Dust and fingers should be kept away from the bearing at the tip of each crank. Please design the cover.

Measure from the pin's axis and from the crank's outer face. The crank's end is 56 mm round, with a 30 mm opening in the middle and six M5 screws on a 45 mm circle. These screws already clamp the crank together, and will hold the cover as well; their heads are 8.5 mm across. The bearing behind is sealed and is held by the crank itself.

A steel pin, 22 mm in diameter, comes out through the middle up to 13 mm from the face, and turns against the crank. A moving yoke starts 17 mm from the face; screw heads need 5 mm of that. The cover bears no load but the clamping. It works indoors, and 900 are needed a year.

As the bearing is sealed and held elsewhere, a flat ring will do. It closes most of the 30 mm opening and leaves the pin free.

The bore is 24 mm: 1 mm of room all round the turning pin, while the outer 3 mm of the opening are closed. The outside is 55.5 mm, a quarter of a millimetre inside the crank's edge, so a small shift in the screw holes seldom leaves a lip. Six 5.5 mm holes on the 45 mm circle still have 2.5 mm of metal outside them.

I take 3 mm S235. It stays flat under six M5 heads, and cover and heads together stand 8 mm out, 9 mm short of the yoke. The ring is laser cut, tumbled to take off the burr and powder coated all over. It needs no machining.

The model, in CadQuery:

```python
"""Bearing cover."""

import cadquery as cq

CLEAR = {3: 3.4, 4: 4.5, 5: 5.5, 6: 6.6, 8: 9, 10: 10.2}
COVER_T = 3
TIP_D = 56
TIP_CIRCLE = 45
CAP_MARGIN = 0.25
COVER_BORE = 24
d = TIP_D
circle = TIP_CIRCLE
bore = COVER_BORE
thick = COVER_T

cover = (
    cq.Workplane("XY")
    .circle(d / 2 - CAP_MARGIN)
    .circle(bore / 2)
    .polarArray(circle / 2, 0, 360, 6)
    .circle(CLEAR[5] / 2)
    .extrude(thick)
)

result = cover
```
